Two sealed batteries stand one behind the other on the flat 10 mm aluminium floor of a robot's welded hull, and this part keeps them from sliding on 35° stairs and in knocks of 3 g; each weighs 19.5 kg and is 258 mm wide and 166 mm long, with its centre 84 mm ahead of or behind the datum, the middle of the pair. Eight hexagon pillars for hold-down clamps and a panel, 13 mm across flats with M8 studs 14 mm long, screw into through threads in the floor 140 mm either side of the centre line, at 84 mm behind the datum and at 84, 114 and 164 mm ahead of it. Ribs and electronics leave a width of 310 mm, and a length of 184 mm ahead of the datum and 199 mm behind it; six are needed a year. Four M10 countersunk screws go into the floor from above after welding, 75 and 189.7 mm behind the datum and 38 mm either side of the centre line; they lie flush, in countersinks 22.4 mm wide that must stay open.

The batteries need a low fence, not a box: clamps on the pillars hold them down, so only sliding is left. In a 3 g knock they push with 39 × 9.81 × 3 = 1,150 N, which is 0.9 MPa on an edge 258 mm long and 5 mm high.

A flat frame of 5 mm 5052 sheet does this. It is laser cut in one piece and welded to the floor, which is the same kind of alloy. The beads run along the outer edges only, as one inside the opening would take up the batteries' play. They stop short of the ribs and, at the back, 20 mm either side of each rear M10 screw, whose countersink begins 0.5 mm from the frame. The other two M10 screws lie inside the opening, under the rear battery.

The opening is 261 × 337 mm, so the pair has 1.5 mm of play on every side and can be lowered in by hand. The side strips are 22.5 mm wide because the pillars stand on them, over eight 9 mm holes. The end strips hold no pillars and are 9.5 mm.

The thickness also suits the studs: of their 14 mm, 9 mm are left for the floor's 10 mm of thread. At 306 mm wide, the frame clears the ribs by 2 mm on each side.

CAD program (build123d, mm):

```python
"""Battery frame. The origin is the datum, on the floor, and +y points to the rear.

BATTERY_Y and the rows of pillars count from a point 149 mm ahead of the datum.
"""

from build123d import *

CLEAR = {3: 3.4, 4: 4.5, 5: 5.5, 6: 6.6, 8: 9.0, 10: 11.0}
BATTERY = (258, 166, 215)
BATTERY_Y = (65, 233)
TRAY_T, TRAY_L, TRAY_Y = 5, 356, sum(BATTERY_Y) / 2
PILLAR_X = 140
PILLARS, PANEL_PILLARS = ([(s * PILLAR_X, y) for s in (1, -1) for y in rows] for rows in (BATTERY_Y, (-15, 35)))
CUT = Mode.SUBTRACT


def holes(spots, d):
    """Round holes in the sketch in hand."""
    with Locations(*spots):
        Circle(d / 2, mode=CUT)


with BuildPart() as p:
    with BuildSketch():
        RectangleRounded(BATTERY[0] + 48, TRAY_L, 6)
        RectangleRounded(BATTERY[0] + 3, BATTERY_Y[1] - BATTERY_Y[0] + BATTERY[1] + 3, 3, mode=CUT)
        holes([(x, y - TRAY_Y) for x, y in PILLARS + PANEL_PILLARS], CLEAR[8])
    extrude(amount=TRAY_T)

result = p.part
```
